Two of the four thrusters on our underwater vehicle turn left-handed. Please design their propeller, 120 a year.

It runs in a duct of 73 mm bore. Measured from the duct's mouth, a fixed nose begins at 35 mm, with the struts behind it, and the propeller must stay ahead of both. The shaft is 6 mm in diameter and ends in an M5 thread toward the mouth, where a lock nut starts at 15 mm. A loose cross pin, 2 mm thick and 10 mm long, sits in the shaft at 32 mm. It drives the propeller, and the propeller has to keep it from sliding out.

Speed is 4,500 rpm in both directions, thrust about 34 N. The drive slips at 0.75 N m, so the hub never sees more. Expect silt, weed and now and then a pebble. Crews change propellers on deck.

Twisted blades at 120 a year, with no mould to pay back, suit PA12 powder printing. It needs no supports, and the nylon is tough enough for a pebble.

Three blades reach 35 mm radius, which leaves about 1.4 mm to the duct. They follow one 55 mm pitch, so the blade angle falls from 36° at 12 mm radius to 14° at the tip. Sections have two equal round edges, because the propeller runs both ways. They thin from 3 mm inside the hub to 1.3 mm at the tip.

The hub is 14 mm thick and runs from 15 to 33 mm, 2 mm short of the nose; its front is coned. A pocket in its rear face, 10.6 x 2.3 mm and 2 mm deep, takes the pin and shuts it in endwise. When the drive slips, each pin end presses with 0.75/0.008 = 94 N on 3.8 mm², or 25 MPa, which PA12 stands. The 6.2 mm bore slides off by hand.

CAD program (FreeCAD, mm):

```python
"""Left propeller."""

import math
import FreeCAD as App
import Part
from FreeCAD import Vector

SHAFT_D = 6
HUB_D, HUB_FROM, HUB_TO, DRIVE_PIN, DRIVE_PIN_LENGTH = 14, 15, 33, 32, 10
BLADES, BLADE_PITCH = 3, 55
BLADE = [(5, 12, 3), (12, 18, 2.6), (20, 24, 2.2), (27, 24, 1.9), (32, 17, 1.6), (35, 6, 1.3)]  # radius, chord, thickness
AXIS = Vector(0, 0, 1)


def rod(d, start, end):
    """A cylinder along z."""
    return Part.makeCylinder(d / 2, end - start, Vector(0, 0, start))


def block(x, y, z):
    """A box between three pairs of limits."""
    return Part.makeBox(x[1] - x[0], y[1] - y[0], z[1] - z[0], Vector(x[0], y[0], z[0]))


def turn(*corners):
    """Revolves an outline of (diameter, z) about z."""
    points = [Vector(d / 2, 0, z) for d, z in corners]
    return Part.Face(Part.makePolygon(points + points[:1])).revolve(Vector(), AXIS, 360)


def blade_section(r, chord, thick):
    """A slot across the blade at radius r, turned to the pitch of a left-hand screw."""
    middle = (HUB_FROM + HUB_TO) / 2
    a, t = (chord - thick) / 2, thick / 2
    p1, p2 = Vector(r, -a, middle - t), Vector(r, a, middle - t)
    p3, p4 = Vector(r, a, middle + t), Vector(r, -a, middle + t)
    section = Part.Wire([
        Part.LineSegment(p1, p2).toShape(),
        Part.Arc(p2, Vector(r, a + t, middle), p3).toShape(),
        Part.LineSegment(p3, p4).toShape(),
        Part.Arc(p4, Vector(r, -a - t, middle), p1).toShape(),
    ])
    slope = math.atan(BLADE_PITCH / (2 * math.pi * r))
    return section.rotated(Vector(r, 0, middle), Vector(1, 0, 0), -math.degrees(slope))


screw = turn((0, HUB_FROM), (HUB_D - 3, HUB_FROM), (HUB_D, HUB_FROM + 3), (HUB_D, HUB_TO), (0, HUB_TO))
blade = Part.makeLoft([blade_section(*b) for b in BLADE], True, False, False, 8)
screw = screw.multiFuse([blade.rotated(Vector(), AXIS, k * 360 / BLADES) for k in range(BLADES)])
screw = screw.cut(rod(SHAFT_D + 0.2, HUB_FROM, HUB_TO))
screw = screw.cut(block((-DRIVE_PIN_LENGTH / 2 - 0.3, DRIVE_PIN_LENGTH / 2 + 0.3), (-1.15, 1.15), (DRIVE_PIN - 1, HUB_TO)))  # pocket that keeps the drive pin in

result = screw
Part.show(result)
```
